Job: one of two front feet under a 33 kg (full) bench instrument whose rear stands on castors. The feet must keep it from rolling and must not mark the bench.

Requirements, with heights from the bench:
- The flat underside of the sheet-metal base is at 41.2, level with the castor plates. An M6 thread opens downwards there.
- Bought hardware: an M6 screw with a 10.5 mm head, a washer 14 × 1.6, and a steel spacer 10 in diameter and 7 long that stops the screw against the base.
- Worst load: the instrument rocks on one foot and the opposite castor, 162 N.
- Water, glycol and cleaning agents may reach it.
- 3,000 a year.

Grip, and contact with water and glycol, point to EPDM. To leave no marks it must be a grey, non-marking compound: the usual black one is filled with carbon black, which can rub off on the bench. At 3,000 a year it is pressed in a two-part mould that parts at the top face.

The foot is 41.2 high and tapers from 30 at the top to 28.5 at the bench, about 1° of draft. A recess, 15 widening to 16, takes washer and screw head from below, and keeps them more than 25 above the bench. Above the rounded lower edge the walls are 6 to 7.5, even enough to cure evenly.

Above the recess 8 mm of rubber remains. The spacer is 7 long, so tightening squeezes the rubber by 1 mm and then stops on metal. The bore is 9.7 and grips the 10 mm spacer during assembly.

The lower outer edge is rounded by 4. The ring left on the bench is about 134 mm²: 162 / 134 = 1.2 MPa, until the rounding flattens and shares the load.

The part in build123d (millimetres):

```python
"""Foot."""

from build123d import *

CUT = Mode.SUBTRACT
T = 1.21
BOTTOM = 40
BASE_Z = BOTTOM + T
FOOT_D = 30
FOOT_SEAT, FOOT_SPACER = 8, (10, 7)  # the screw tightens on a spacer


def turned(outside, bore=0):
    """Revolves an outside of (diameter, z) points round a plain bore."""
    with BuildPart() as part:
        with BuildSketch(Plane.XZ):
            Polygon((bore / 2, outside[0][1]), *((d / 2, z) for d, z in outside), (bore / 2, outside[-1][1]), align=None)
        revolve(axis=Axis.Z)
    return part.part


with BuildPart() as foot:
    add(turned([(FOOT_D - 1.5, 0), (FOOT_D, BASE_Z)], FOOT_SPACER[0] - 0.3))
    fillet(foot.edges().filter_by(GeomType.CIRCLE).group_by(Axis.Z)[0].sort_by(SortBy.RADIUS)[-1], 4)
    add(turned([(16, 0), (15, BASE_Z - FOOT_SEAT)]), mode=CUT)

result = foot.part
```
